- Carries the two driven wheels and the belt pulley of a small classroom car. All positions are from the axle's middle.
- Turns in two plain 2.75 mm holes in a plastic body whose outer side faces lie at ±21.8 mm. It is pushed in from the right.
- Wheels: blind 2.45 mm bores, open at ±28 mm, with floors at ±34 mm.
- Spacers, on the left: two, loose on the axle between the body and the wheel, each 2.9 mm long with a 2.75 mm bore. They limit the slide towards the right.
- Pulley, on the right: 2.42 mm bore, hub from 23.2 to 27.9 mm. It must be located at 23.2 mm, because that sets the belt's plane.
- The same side must limit the axle's slide towards the left to about 0.4 mm.
- Torque up to 0.025 N·m; classroom air, no oil.
- 20,000 a year.

The axle has to pass torque and also locate the pulley. A 2.5 mm rod runs with 0.25 mm clearance in the body and presses into wheels and pulley. At 0.025 N·m its shear stress is 16 × 25 / (π × 2.5³) = 8 MPa, so soft heading steel is ample; nickel plating keeps off rust.

The length is 68 mm, so each end reaches its wheel's floor.

A collar 4.5 mm across and 1 mm thick stands from 22.2 to 23.2 mm. Its outer face stops the pulley and its inner face leaves 0.4 mm to the body. Upsetting it from the wire in the header saves a separate ring that could creep along the rod. Its edges are rounded by 0.3 mm, and the rod's ends have 0.3 mm chamfers to start the presses. The grip comes from knurls at the ends, drawn smooth here: 8.5 mm long on the left, and 10.8 mm on the right, where the knurl runs on under the whole pulley to the collar.

The model, in CadQuery:

```python
"""Drive axle. +z is the car's right."""

import cadquery as cq

HUB_Y = 28
AXLE_D, AXLE_L = 2.5, 68
COLLAR_D, COLLAR_T = 4.5, 1  # on the drive axle; the pulley is pressed against it
SPACER_L = 2.9  # two lie on the left; the collar leaves the same gap to the body as they do
LEAD_IN = 0.3


def make_axle():
    return (
        cq.Workplane("XY")
        .circle(AXLE_D / 2)
        .extrude(AXLE_L / 2, both=True)  # the knurls at both ends are drawn smooth
        .faces("<Z or >Z")
        .edges()
        .chamfer(LEAD_IN)
    )


COLLAR_Y = HUB_Y - 2 * SPACER_L  # its face toward the body

collar = (
    cq.Workplane("XY", origin=(0, 0, COLLAR_Y))
    .circle(COLLAR_D / 2)
    .extrude(COLLAR_T)
    .edges("%CIRCLE")
    .fillet(LEAD_IN)
)

result = make_axle().union(collar)
```
